Close the lower end of a micro servo's case. Measure x and y from the output axis, y toward the motor, z from your underside, in mm.

At z 4.4 a metal case ring sits on you: 12 wide, y −6 to 16.8, with a half-round bore of radius 5 about the axis, straight-sided to y 6, where two shoulders, from x ±2.4 outward, close it with corners of radius 0.4. Keep the two aligned within 0.1. The control board lies in that bore, underside at z 5.4. The motor, 10 across x and 8 across y, centred at y 11.25, reaches down to z 2.5, its tags to 1.2. Four 1.2 screws pass upward at x ±4.6, y −4.6 and 15.4; their heads, 2.2 by 0.9, may not stand out below. A flat lead leaves the −y end at z 1.6 through a grommet with a neck 4.4 by 2 and 1.45 long. Dry, dusty use; 5,000 a year.

Ribs, screw seats and a lead window in one small shell, 5,000 times a year, point to moulding in glass-filled nylon. Walls and floor are 1 mm, with 0.6° draft.

Four ribs rise 1 mm above the rim. They stand 0.05 mm clear of the metal ring's bore, so they locate it sideways and toward the lead end, and the board rests on their tops at z 5.4. Toward the motor only the ring's shoulders can stop the cap, so the two side ribs reach y 5.95, 0.05 short of them. Ribs with square corners, kept 0.05 short of the ring's rounded ones, would end at y 5.55, and the cap could slip 0.2 mm, twice what is allowed, before the screws, with 0.1 of play in the cap and 0.1 in the ring, stop it. Above the rim the side ribs' outer corners are rounded to 0.35 mm, which keeps the same 0.05 from the ring's 0.4 mm corners. The ribs end 11 mm short of the motor end, and their play alone would let that end swing about 0.2 mm sideways. So the screws are tightened with cap and ring pressed against a flat jaw along one long side. The screw heads sit in open corner recesses 1.1 mm deep, 0.2 mm below flush, under 0.8 mm of plastic. At the lead end two posts carry the clamping force up to the rim. At the other end the motor leaves no room for them, and its round sides need a relief of 0.1 mm in the walls.

The grommet's neck is 1.45 mm long and the wall only 1, so a pad 0.4 mm proud surrounds the window. That window is the only feature across the draw, and it takes one slide.

The part in FreeCAD (millimetres):

```python
"""Bottom cap."""

import math

import FreeCAD as App
import Part
from FreeCAD import Vector

CASE_L, CASE_W, CASE_R = 22.8, 12, 0.6
WALL = 1
DRAFT = 0.6
FIT = 0.05  # a side, where one piece locates in another
NEAR = -CASE_W / 2  # lead end
FAR = NEAR + CASE_L  # motor end
MID = (NEAR + FAR) / 2
ROOM_R = CASE_W / 2 - WALL
CAP_H = 4.4
MODULE = 0.3
PINION = (7, 0.55)
FIRST_WHEEL = (30, -PINION[1])
WHEEL = (31, -PINION[1])
IDLER_Y = MODULE * (PINION[0] + WHEEL[0]) / 2
MOTOR_Y = IDLER_Y + MODULE * (PINION[0] + FIRST_WHEEL[0]) / 2
SCREW_IN = 1.4
SCREW_X = CASE_W / 2 - SCREW_IN
SCREWS = [(x, y) for y in (NEAR + SCREW_IN, FAR - SCREW_IN) for x in (-SCREW_X, SCREW_X)]
SCREW_CLEAR = 1.4
CAP_BEVEL = 0.3
RECESS, RECESS_H = 2.6, 1.1
RECESS_WALL = 0.8
CORNER_POST_R, FLOOR_R = 1.25, 0.25
PAD_W, PAD_T = 6.6, 0.4
LEAD_Z = 1.6
WINDOW_L, WINDOW_W = 4.4, 2
RIB_T, RIB_L = 0.8, 0.85
HORN_Y = 6
HORN_R = 0.4
MOTOR_GAP = 0.1
MOTOR_D = 10
MOTOR_FLATS = 8
BOARD_Z = 5.4


def rectangle(width, length, radius=0, z=0):
    """Wire centred on the Z axis, with rounded corners if a radius is given."""
    x, y = width / 2 - radius, length / 2 - radius
    centres = [Vector(x, y, z), Vector(-x, y, z), Vector(-x, -y, z), Vector(x, -y, z)]
    if not radius:
        return Part.makePolygon(centres + centres[:1])
    arcs = [
        Part.makeCircle(radius, c, Vector(0, 0, 1), 90 * i, 90 * i + 90)
        for i, c in enumerate(centres)
    ]
    edges = []
    for arc, following in zip(arcs, arcs[1:] + arcs[:1]):
        start = arc.valueAt(arc.LastParameter)
        end = following.valueAt(following.FirstParameter)
        edges += [arc, Part.makeLine(start, end)]
    return Part.Wire(edges)


def block(width, length, height, radius):
    """Upright block on z = 0."""
    return Part.Face(rectangle(width, length, radius)).extrude(Vector(0, 0, height))


def tapered_block(width, length, height, taper, radius=0):
    """Block from z = 0 to height, which narrows away from z = 0."""
    inset = abs(height) * math.tan(math.radians(taper))
    end_radius = radius - inset if radius else 0
    start = rectangle(width, length, radius)
    end = rectangle(width - 2 * inset, length - 2 * inset, end_radius, height)
    return Part.makeLoft([start, end], True, True)


def lead_plane(y):
    """Across the lead where it leaves the cap, facing outward."""
    return App.Placement(Vector(0, y, LEAD_Z), App.Rotation(Vector(1, 0, 0), 90))


corners = [(x, y) for y in (NEAR, FAR) for x in (NEAR, -NEAR)]

cap = tapered_block(CASE_W, CASE_L, -CAP_H, DRAFT, CASE_R).translated(Vector(0, MID, CAP_H))
pad = tapered_block(PAD_W, 2 * PAD_T, -CAP_H, DRAFT).translated(Vector(0, NEAR, CAP_H))
cap = cap.fuse(pad).removeSplitter()
cap = cap.makeChamfer(CAP_BEVEL, [e for e in cap.Edges if abs(e.CenterOfMass.z) < 0.01])

room = tapered_block(CASE_W - 2 * WALL, CASE_L - 2 * WALL, WALL - CAP_H, DRAFT, CASE_R)
cap = cap.cut(room.translated(Vector(0, MID, CAP_H)))
cap = cap.makeFillet(FLOOR_R, [e for e in cap.Edges if abs(e.CenterOfMass.z - WALL) < FIT])

# corner blocks over the screw heads, and two posts at the lead end
block_size = 2 * (RECESS + RECESS_WALL)
block_h = RECESS_H + RECESS_WALL - WALL
inside = Part.makeBox(
    CASE_W - WALL, CASE_L - WALL, block_h, Vector(NEAR + WALL / 2, NEAR + WALL / 2, WALL)
)
blocks = [
    block(block_size, block_size, block_h, RECESS_WALL + WALL)
    .translated(Vector(x, y, WALL))
    .common(inside)
    for x, y in corners
]
posts = [
    Part.makeCylinder(
        CORNER_POST_R, CAP_H - RECESS_H - RECESS_WALL, Vector(x, y, RECESS_H + RECESS_WALL)
    )
    for x, y in SCREWS[:2]
]
cap = cap.multiFuse(blocks + posts).removeSplitter()
for x, y in corners:
    cap = cap.cut(block(2 * RECESS, 2 * RECESS, RECESS_H, WALL).translated(Vector(x, y, 0)))

# room for the motor's round sides
flats = MOTOR_FLATS + 2 * MOTOR_GAP
motor = Part.makeCylinder(MOTOR_D / 2 + MOTOR_GAP, 2.2, Vector(0, MOTOR_Y, CAP_H - 2.2))
motor = motor.common(
    Part.makeBox(2 * MOTOR_D, flats, 2.2, Vector(-MOTOR_D, MOTOR_Y - flats / 2, CAP_H - 2.2))
)
cap = cap.cut(motor)

# four ribs locate the middle case and carry the board; the side ones reach to its shoulders
rib_x = ROOM_R - FIT - RIB_L / 2
side_t = RIB_T + HORN_R
side_ribs = [
    App.Placement(Vector(side * rib_x, HORN_Y - FIT - side_t / 2, 0), App.Rotation())
    for side in (-1, 1)
]
end_ribs = [
    App.Placement(Vector(0, 0, 0), App.Rotation(Vector(0, 0, 1), a))
    * App.Placement(Vector(rib_x, 0, 0), App.Rotation())
    for a in (225, 315)
]
feet, tips = [], []
for places, thickness in ((side_ribs, side_t), (end_ribs, RIB_T)):
    for place in places:
        foot = tapered_block(RIB_L + 0.7, thickness + 0.1, CAP_H - WALL, DRAFT)
        feet.append(foot.translated(Vector(0, 0, WALL)).transformed(place.toMatrix()))
        tip = tapered_block(RIB_L, thickness, BOARD_Z - CAP_H, 3)
        tips.append(tip.translated(Vector(0, 0, CAP_H)).transformed(place.toMatrix()))
cap = cap.multiFuse(feet).removeSplitter()
cap = cap.multiFuse(tips).removeSplitter()

# the two farthest upright edges lie in the rounded corners of the middle case
uprights = [e for e in cap.Edges if CAP_H + FIT < e.CenterOfMass.z < BOARD_Z - FIT]
uprights.sort(key=lambda e: e.CenterOfMass.Length)
cap = cap.makeFillet(HORN_R - FIT, uprights[-2:])

for x, y in SCREWS:
    cap = cap.cut(Part.makeCylinder(SCREW_CLEAR / 2, BOARD_Z, Vector(x, y, 0)))

window_r = WINDOW_W / 2
window_x = WINDOW_L / 2 - window_r
window = Part.Wire([
    Part.makeLine(Vector(-window_x, -window_r, 0), Vector(window_x, -window_r, 0)),
    Part.Arc(
        Vector(window_x, -window_r, 0),
        Vector(window_x + window_r, 0, 0),
        Vector(window_x, window_r, 0),
    ).toShape(),
    Part.makeLine(Vector(window_x, window_r, 0), Vector(-window_x, window_r, 0)),
    Part.Arc(
        Vector(-window_x, window_r, 0),
        Vector(-window_x - window_r, 0, 0),
        Vector(-window_x, -window_r, 0),
    ).toShape(),
])
window = Part.Face(window).extrude(Vector(0, 0, 2 * WALL))
cap = cap.cut(window.transformed(lead_plane(NEAR + WALL + 0.1).toMatrix()))

result = cap.removeSplitter()
Part.show(result)
```
